This lug hangs under the tray of an AGV drive module. It holds the pin on which the axle frame rocks, and it stops the rock at ±3°. Datum: the pin's axis, horizontal.

- Tray: underside 85 mm above the axis. Holes for M12 at 0 and ±44 mm across, in a row 18 mm from the frame wall's face. Two 8 mm dowels at ±24, 7 mm nearer the wall.
- Pin: Ø40 press seat 29 mm long, put in from the side away from the wall. Its Ø66 head has four M5 screws at ±21 across, ±16 up.
- Frame wall: a thrust flange of 2.75 mm runs between it and the lug.
- Frame bars: Ø30, one each side, 92 mm from the axis and 30° below horizontal at rest.
- Cable clip: M5, 52 across, 9 below the axis, on the pin-head side, to the left as seen from there.

Worst load: one bar pushes up with 41 kN, square to its radius. We need 200 a year.

The 41 kN from the bar sets the shape. I mill the lug from S355 plate, 30 mm thick, which gives the pin's seat its full length and leaves 3 mm to the wall for the thrust flange.

The neck under the tray is 120 mm wide, so 10 mm of steel stays outside the outer M12 threads. They are 26 mm deep. Below, wings spread to ±104 mm to reach over the bars, with 10 mm radii where they leave the neck.

Each wing has a round cup of 16.5 mm radius, 1.5 mm more than the bar's. Its centre lies 27.9° below horizontal, so the bar touches just as the frame reaches 3°.

Over the bar the wing is still 31 mm high. The force acts there with a lever of about 16 mm: 6 × 41,300 × 16 / (30 × 31²) = 138 MPa. The cup's tight curve raises that by about half at its surface, and the force leans outward, which adds a pull of 41,300 × sin 27° / (30 × 31) = 20 MPa. That makes about 227 MPa, two thirds of the 345 MPa at which plate this thick yields.

The part in CadQuery (millimetres):

```python
"""Pivot lug, drawn lying down: x runs across, y up, and z along the pin's axis, from the pin-head side (z = 0) toward the frame wall."""

import math
import cadquery as cq


def polar(radius, angle):
    return radius * math.cos(math.radians(angle)), radius * math.sin(math.radians(angle))


def corners(x, y):
    return [(i * x, j * y) for i, j in ((1, 1), (-1, 1), (-1, -1), (1, -1))]


PITCH = {2.5: 0.45, 3: 0.5, 4: 0.7, 5: 0.8, 6: 1, 8: 1.25, 10: 1.5, 12: 1.75}
TAP_DRILL = {2.5: 2.05, 3: 2.5, 4: 3.3, 5: 4.2, 6: 5, 8: 6.8, 10: 8.5, 12: 10.2}
REAM_STOCK = 0.15
MOUTH = 0.3  # lead-in on tapped and reamed holes
PIN_GRIP = 0.02
DOWEL_HOLE = 11
LEAD_CLIP = (10, 13, 19, 5.3, 285)
ROCK_Z, ROCK_RANGE = 165, 3
P_CLIP_THREAD = 11
PIVOT_D = 40
PIVOT_SCREWS = corners(21, 16)
PIVOT_THREAD = 13
STOP_BAR_D = 30
STOP_R = 92
STOP_ANGLE = -30
STOP_PLAY = 1.5
STOP_CUP_AT = polar(STOP_R, STOP_ANGLE + ROCK_RANGE - math.degrees(STOP_PLAY / STOP_R))
LUG_W = 120
WING_X, WING_TIP, WING_ROOT, WING_R = 104, -15, 20, 10
LUG_T = 30
LUG_BOTTOM = -40
LUG_SCREW_X = (-44, 0, 44)
LUG_DOWEL_X = (-24, 24)
LUG_DOWEL_D = 8
LUG_THREAD = 26
LUG_DOWEL_OFFSET = 7
P_CLIP_AT = (52, -22)  # the sensor leads' place on the lug
TRAY_Z = 250


def cutter(*points):
    """What a tool takes out of a hole whose mouth is at z = 0, from corners (diameter, depth) going in along +z."""
    profile = [(0, 0), *[(d / 2, depth) for d, depth in points]]
    if points[-1][0]:
        profile.append((0, points[-1][1]))
    return cq.Workplane("XZ").polyline(profile).close().revolve(360, (0, 0, 0), (0, 1, 0))


def drill_point(d, depth):
    return (d, depth), (0, depth + d / 2 / math.tan(math.radians(59)))


def drilled_depth(size, thread):
    return thread + 2 * PITCH[size]


def seat(d, depth, edge):
    """A bored seat that goes right through, with its lead-in."""
    return cutter((d + 2 * edge, 0), (d, edge), (d, depth))


def tapped(size, thread):
    return cutter(
        (size + 2 * MOUTH, 0),
        (size, MOUTH),
        (size, thread),
        (TAP_DRILL[size], thread),
        *drill_point(TAP_DRILL[size], drilled_depth(size, thread)),
    )


def reamed(d, depth):
    return cutter(
        (d + 2 * MOUTH, 0),
        (d, MOUTH),
        (d, depth),
        (d - REAM_STOCK, depth),
        *drill_point(d - REAM_STOCK, depth + 1),
    )


def holes(tool, points, face):
    """The tool at each point (x, y) of a workplane whose normal looks into the part."""
    return face.pushPoints(points).eachpoint(lambda loc: tool.val().moved(loc), useLocalCoordinates=True)


MIDDLE = [(0, 0)]
STOP_CUPS = [(-STOP_CUP_AT[0], STOP_CUP_AT[1]), STOP_CUP_AT]
LUG_TOP = TRAY_Z - ROCK_Z
LUG_SCREWS = [(x, LUG_T / 2) for x in LUG_SCREW_X]
LUG_DOWELS = [(x, LUG_T / 2 + LUG_DOWEL_OFFSET) for x in LUG_DOWEL_X]
LUG_CLIP_SCREW = [(P_CLIP_AT[0], P_CLIP_AT[1] + LEAD_CLIP[1])]

half = [(WING_X, LUG_BOTTOM), (WING_X, WING_TIP), (LUG_W / 2, WING_ROOT), (LUG_W / 2, LUG_TOP)]
lug = (
    cq.Workplane("XY")
    .polyline([*half, *[(-x, y) for x, y in reversed(half)]])
    .close()
    .extrude(LUG_T)
    .edges("|Z")
    .filter(lambda e: abs(e.Center().y - WING_ROOT) < 0.01)
    .fillet(WING_R)
)

# each comes down on its stop bar at the end of the rock
lug = lug.cut(cq.Workplane("XY").pushPoints(STOP_CUPS).circle(STOP_BAR_D / 2 + STOP_PLAY).extrude(LUG_T))

front = cq.Workplane("XY")
top = cq.Workplane("XZ", origin=(0, LUG_TOP, 0))
result = (
    lug.cut(holes(seat(PIVOT_D, LUG_T, 1), MIDDLE, front))
    .cut(holes(tapped(12, LUG_THREAD), LUG_SCREWS, top))
    .cut(holes(reamed(LUG_DOWEL_D - PIN_GRIP, DOWEL_HOLE), LUG_DOWELS, top))
    .cut(holes(tapped(5, P_CLIP_THREAD), LUG_CLIP_SCREW, front))
    .cut(holes(tapped(5, PIVOT_THREAD), PIVOT_SCREWS, front))
)
```
